This member of the right-hand slide lies under a tray's floor and moves with it. Datum: x inward from the right closet panel, y back from the member's front end, depth down from the floor's underside.
- The floor rests on it. The tray's side wall is at x 20, and its back face at y 313. A hook with a 17 mm foot is welded on top behind that face.
- A striker 1.2 mm thick is welded to the outer side.
- Rollers 12 mm long, centred on x 37, carry the member from below.
- Balls of 4 mm at x 25.15 and 48.85, depth 14.56, must hold it down (67 N at the rear when open) and guide it sideways.
- The roller cage's buffers, x 26 to 48, depth 2.7 to 5.7, stop it at y 92 and 323. Opening pull: 100 N.
- A clip's barb, 5 mm high at depth 9.3, enters the inboard side from y 28.8 to 35.
- Load: 200 N spread along the tray.
- 20,000 a year.

The member must sit on rollers and yet not lift off, so I make it an inverted channel whose lips hook under the balls. It is bent from 1.21 mm galvanised S355 strip. The load is spread along it, so I expect thin strip to do, and it saves height under the tray.

The channel is 30.2 mm wide. That leaves 1.9 mm to the side wall, enough for the welded striker. The lips reach 4.7 mm in from the outside, so the balls bear on flat metal and not on the bend.

The length is 331 mm, which gives the hook's foot a seat behind the tray. A window of 10 × 6 mm in the inboard side takes the clip's barb with room to drop in.

Two tabs 10 mm wide are lanced down from the roof to meet the buffers at y 92 and 323. They sit inboard of the centre line. The tabs are bent after the cage is in, since it could not pass them.

The part in CadQuery (millimetres):

```python
"""Right drawer rail. Drawn with x inward from the panel, then mirrored, so that inward is -x in the result.
z runs up, and the floor's underside is at z = 32."""

from math import pi, radians, sqrt, tan
import cadquery as cq

STROKE = 314
RUN = 83  # from stop to stop, of each cage and of the rail on it; the stroke takes 78.5, the rest is for cage creep
TRAY_D = 328
TRAY_Z = 19
TRAY_BACK = TRAY_D - STROKE
RECESS = 13
FLOOR_Z = TRAY_Z + RECESS
ROLLER_D = 6
BALL_D = 4
SIDE_ROLLER_D = 3
GUIDE_D = 11.5
PLAY, SIDE_PLAY = 0.1, 0.16  # up and down in each stage; from side to side in the lower one
CAB_T, MID_T = 1.9, 1.52
DRAWER_T = 1.21
AXIS_X = 37
MID_TOP = FLOOR_Z - DRAWER_T - ROLLER_D
MID_INSIDE = GUIDE_D + CAB_T + SIDE_ROLLER_D + SIDE_PLAY
MID_REAR = 111
MID_W = 24
MID_L = 240
MID_Y = MID_REAR - MID_L
SHOULDER = MID_W / 2 - 2 * MID_T + 1.5 * MID_T * tan(radians(67.5))  # where top and ball track would meet
BALL_X = MID_INSIDE / 2 + MID_T + (BALL_D + PLAY) / 2
BALL_Z = MID_TOP - MID_T / 2 - (SHOULDER - BALL_X) - (MID_T + BALL_D + PLAY) / sqrt(2)
DRAWER_L, DRAWER_REAR, DRAWER_LIP = 331, TRAY_BACK + 18, 4.7
DRAWER_Y = DRAWER_REAR - DRAWER_L
DRAWER_HALF = BALL_X + BALL_D / 2 + PLAY / 2 + DRAWER_T
WINDOW_Y, WINDOW_L, WINDOW_Z, WINDOW_H = 28, 10, 22.7, 6
UPPER_Y = MID_Y + 5
UPPER_REAR = MID_REAR - 4 - RUN
TAB_L = 6.5
DRAWER_TAB_X = 43.5
DRAWER_TAB_W = 10
CLIP_X = AXIS_X + DRAWER_HALF
LIP_Z = BALL_Z - (BALL_D + PLAY + DRAWER_T) / 2
DOWN = (0, 0, -1)
AHEAD = (0, -1, 0)
BACKWARD = (0, 1, 0)


def bar(width, bottom, top):
    """A bar along the rail, centred on its axis."""
    return (
        cq.Workplane("XZ")
        .center(AXIS_X, (bottom + top) / 2)
        .rect(width, top - bottom)
        .extrude(-DRAWER_L)
    )


def lance(body, root, along, rising, t, width, length=TAB_L):
    """Cuts a tab free and turns it up. The root lies on the face that it rises from."""
    plane = cq.Plane(origin=root, xDir=along, normal=cq.Vector(along).cross(cq.Vector(rising)))
    tip = t + length - 1.5 * t * pi / 2
    window = (
        cq.Workplane(plane)
        .center(length / 2, -t / 2)
        .rect(length, t)
        .extrude(width / 2, both=True)
    )
    tab = (
        cq.Workplane(plane)
        .moveTo(-t, -t)
        .lineTo(0, -t)
        .tangentArcPoint((2 * t, t), relative=False)
        .lineTo(2 * t, tip)
        .lineTo(t, tip)
        .lineTo(t, t)
        .tangentArcPoint((0, 0), relative=False)
        .lineTo(-t, 0)
        .close()
        .extrude(width / 2, both=True)
    )
    return body.cut(window).union(tab)


def make_drawer_rail():
    t = DRAWER_T
    underside = FLOOR_Z - t
    outside = bar(2 * DRAWER_HALF, LIP_Z - t / 2, FLOOR_Z).edges("|Y").fillet(2 * t)
    inside = bar(2 * (DRAWER_HALF - t), LIP_Z + t / 2, underside).edges("|Y").fillet(t)
    mouth = bar(2 * (DRAWER_HALF - DRAWER_LIP), LIP_Z - t, LIP_Z + t)
    window = (
        cq.Workplane("YZ", origin=(CLIP_X, 0, 0))
        .center(WINDOW_Y + WINDOW_L / 2, WINDOW_Z)
        .rect(WINDOW_L, WINDOW_H)
        .extrude(-t)
        .edges("|X")
        .fillet(t / 2)
    )
    rail = outside.cut(inside).cut(mouth).cut(window)
    rail = lance(rail, (DRAWER_TAB_X, UPPER_Y - RUN - DRAWER_Y + t, underside), AHEAD, DOWN, t, DRAWER_TAB_W)
    rail = lance(rail, (DRAWER_TAB_X, UPPER_REAR - DRAWER_Y - t, underside), BACKWARD, DOWN, t, DRAWER_TAB_W)
    return rail


drawer_rail = make_drawer_rail()

result = drawer_rail.mirror("YZ")
```
